Four identical corner uprights frame the guard cage of a test machine. Design one that fits every corner.

Heights are from the floor. At each corner two level bars, 40 x 40 mm, butt against the upright at right angles to each other, centred 23 and 860 mm up. Each bar end carries an M8 button screw, head 14 mm across and 4.4 mm high, which your part must capture. Its 5 mm hexagon key has to reach it from outside the finished cage. Between the bars stand guard panels 2 or 4 mm thick, edged with bought rubber seals 8.9 mm thick, which must be held along the middle of the same faces. One upright also carries switch boxes on M5 screws at heights chosen later.

Bought 3 mm caps close both ends, one under the foot; the upright itself ends at 880. Loads are light: under 100 N from the rods tied to the top bars. Yearly need: 48.

Every face has to capture screw heads, hold a panel edge or take a box at any height. A 40 x 40 slot profile does all three, because its slots run the full length. It comes in 6063-T6, anodised, and with under 100 N on the frame its strength is no question.

The bar screws' heads slide into the slots and must then be tightened from the far side. So at each end two 7 mm holes cross right through the post, one for each bar. A 5 mm key is 5.8 mm over its corners and passes with room to spare. The holes sit 20 mm from each end, on the bars' centres.

The length is 877 mm: 880 less the cap under the foot. Both ends are drilled alike and on both axes, so one drilling jig serves all 48 and no post is left- or right-handed.

CAD program (build123d, mm):

```python
"""Post. It stands along z; z = 0 is its lower end, 3 mm above the floor."""

import functools
import math
from collections import namedtuple
from build123d import *

LEFT, RIGHT = SIDES = (-1, 1)
MODULE, CORE_D, CORNER_R, SKIN = 40, 6.8, 4, 3
SLOT = [(4.1, 0), (4.1, 4.5), (10, 4.5), (10, 8), (5.8, 12.2)]  # half a slot: across and depth
CORE_THREAD = 20
ACCESS_D = 7
CAP_T = 3
SPLICE_Z = 1068
BOOM_Z = 2040
BOOM_LENGTH = 575
MAST_TOP = BOOM_Z + 2 * MODULE
LEG_ANGLE, LEG_ROOT, LEG_LENGTH, BEAM_LENGTH, BRACE_X = 30, (-51, 42), 1050, 280, -292
CAGE_LENGTH = 420
CAGE_WIDTH = 280
CAGE_H = 880
POST_Y = (CAGE_WIDTH - MODULE) / 2
BARREL, BARREL_AT, BARREL_PLAY, CORE_CLEAR = (14, 20), 18, 0.2, (8.5, 32)  # the side bars' screws go into barrel nuts
SHEAVE_Z = 2022
CLEAT_Z = 1425
FITTING_HOLES = 44
RIVET_NUT = (6, 10, 6.9, 0.5)  # M4 with a reduced head: body, its length, head, its height


def polar(radius, degrees):
    return radius * math.cos(math.radians(degrees)), radius * math.sin(math.radians(degrees))


def beyond(plane, start=0):
    """All that lies more than start above a plane."""
    return Solid.make_box(900, 900, 600, Plane(plane.from_local_coords((-450, -450, start)), plane.x_dir, plane.z_dir))


def aim(at, z, x=None):
    """A place with its z along one way, and its x as near to another as may be."""
    z = Vector(z).normalized()
    x = Vector(x or ((0, 0, 1) if abs(z.Z) < 0.95 else (1, 0, 0)))
    return Plane(Vector(at), x - z * x.dot(z), z).location


def round_bar(d, start, end, mode=Mode.ADD):
    with Locations((0, 0, (start + end) / 2)):
        Cylinder(d / 2, abs(end - start), mode=mode)


def hole(d, start, end):
    round_bar(d, start, end, Mode.SUBTRACT)


Bar = namedtuple("Bar", "modules length tapped cross mitre", defaults=((), (), 0))  # cross holes: start, way, diameter, depth
SIDE_BAR = CAGE_LENGTH - 2 * MODULE
BARREL_ZS = BARREL_AT, SIDE_BAR - BARREL_AT
BARREL_HOLES = [*[((0, MODULE / 2, z), (0, -1, 0), BARREL[0] + BARREL_PLAY, (MODULE + BARREL[1]) / 2) for z in BARREL_ZS],
                ((0, 0, 0), (0, 0, 1), *CORE_CLEAR), ((0, 0, SIDE_BAR), (0, 0, -1), *CORE_CLEAR)]
CORNER_HOLES = [((MODULE / 2 * (k == 0), MODULE / 2 * (k == 1), z), (-(k == 0), -(k == 1), 0), ACCESS_D, MODULE) for k in (0, 1) for z in (MODULE / 2, CAGE_H - CAP_T - MODULE / 2)]
LEG_WAY = Vector(-polar(1, LEG_ANGLE)[0], polar(1, LEG_ANGLE)[1], 0)
BRACE_WAY = Vector(LEG_WAY.Y, -LEG_WAY.X, 0)
BRACE_LENGTH = (Vector(*LEG_ROOT, 0) - Vector(BRACE_X, MODULE / 2, 0)).dot(BRACE_WAY)
BRACE_ALONG = (Vector(BRACE_X, MODULE / 2, 0) - Vector(*LEG_ROOT, 0)).dot(LEG_WAY)
FITTING_ZS = [z + way * FITTING_HOLES / 2 for z in (CLEAT_Z, SHEAVE_Z) for way in SIDES]
BARS = {"Lower mast": Bar((1, 2), SPLICE_Z, (), [((0, MODULE, z), (0, -1, 0), ACCESS_D, 2 * MODULE) for z in (MODULE / 2, 1.5 * MODULE)]),
        "Upper mast": Bar((1, 2), MAST_TOP - SPLICE_Z, (), [*[((0, MODULE, BOOM_Z - SPLICE_Z + z), (0, -1, 0), ACCESS_D, 2 * MODULE) for z in (MODULE / 2, 1.5 * MODULE)],
                                                           *[((MODULE / 2, 0, z - SPLICE_Z), (-1, 0, 0), RIVET_NUT[0], 8) for z in FITTING_ZS]]),
        "Boom": Bar((1, 2), BOOM_LENGTH, (0,)), "Beam": Bar((1, 2), BEAM_LENGTH, (0,)),
        "Floor leg": Bar((1, 2), LEG_LENGTH, (0,), [((MODULE / 2, way * MODULE / 2, BRACE_ALONG), (-1, 0, 0), ACCESS_D, MODULE) for way in SIDES]),
        "Brace": Bar((1, 2), BRACE_LENGTH, (0,), (), LEG_ANGLE), "Column": Bar((2, 4), CAGE_H - CAP_T), "Post": Bar((1, 1), CAGE_H - CAP_T, (), CORNER_HOLES),
        "Side bar": Bar((1, 1), SIDE_BAR, (), BARREL_HOLES), "Rear bar": Bar((1, 1), CAGE_WIDTH - 2 * MODULE, (0, 1)),
        "Front bar": Bar((1, 1), POST_Y - 1.5 * MODULE, (), [((0, 0, 0), (0, 0, 1), 8.5, POST_Y - 1.5 * MODULE)])}


def cores(modules):
    nx, ny = modules
    return [((i - (nx - 1) / 2) * MODULE, (j - (ny - 1) / 2) * MODULE) for i in range(nx) for j in range(ny)]


def slot_outline(half):
    return [(u, -depth) for u, depth in half] + [(-u, -depth) for u, depth in half[::-1]]


@functools.cache
def profile(modules):
    w, h = (n * MODULE for n in modules)
    with BuildSketch() as section:
        RectangleRounded(w, h, CORNER_R)
        mouths = [Pos(x, y) * Rot(0, 0, turn) * Pos(0, MODULE / 2) for x, y in cores(modules) for turn in (0, 90, 180, 270)]
        with Locations(*[m for m in mouths if max(abs(m.position.X) - w / 2, abs(m.position.Y) - h / 2) > -1]):
            Polygon(*slot_outline(SLOT)[::-1], align=None, mode=Mode.SUBTRACT)
        with Locations(*cores(modules)):
            Circle(CORE_D / 2, mode=Mode.SUBTRACT)
        with GridLocations(w - 10, h - 10, 2, 2):
            Rectangle(5.5, 5.5, mode=Mode.SUBTRACT)
        if modules[1] > 1:
            with GridLocations(0, MODULE, 1, modules[1] - 1):
                Rectangle(w - 2 * SKIN, 15, mode=Mode.SUBTRACT)
                Rectangle(w - 28, 27, mode=Mode.SUBTRACT)
        if modules[0] > 1:
            Rectangle(15, h - 2 * SKIN, mode=Mode.SUBTRACT)
            Rectangle(27, h - 28, mode=Mode.SUBTRACT)
    return section.sketch


name = "Post"

modules, length, ends, cross, mitre = BARS[name]
with BuildPart() as piece:
    extrude(profile(modules), amount=length + (MODULE if mitre else 0))
    if mitre:
        add(beyond(Plane(Pos(0, 0, length) * Rot(0, -mitre, 0))), mode=Mode.SUBTRACT)
    for end in ends:
        with Locations(*cores(modules)):
            hole(8, end * length, abs(end * length - CORE_THREAD))
    for start, way, d, depth in cross:
        with Locations(aim(start, way)):
            hole(d, 0, depth)

result = piece.part
```
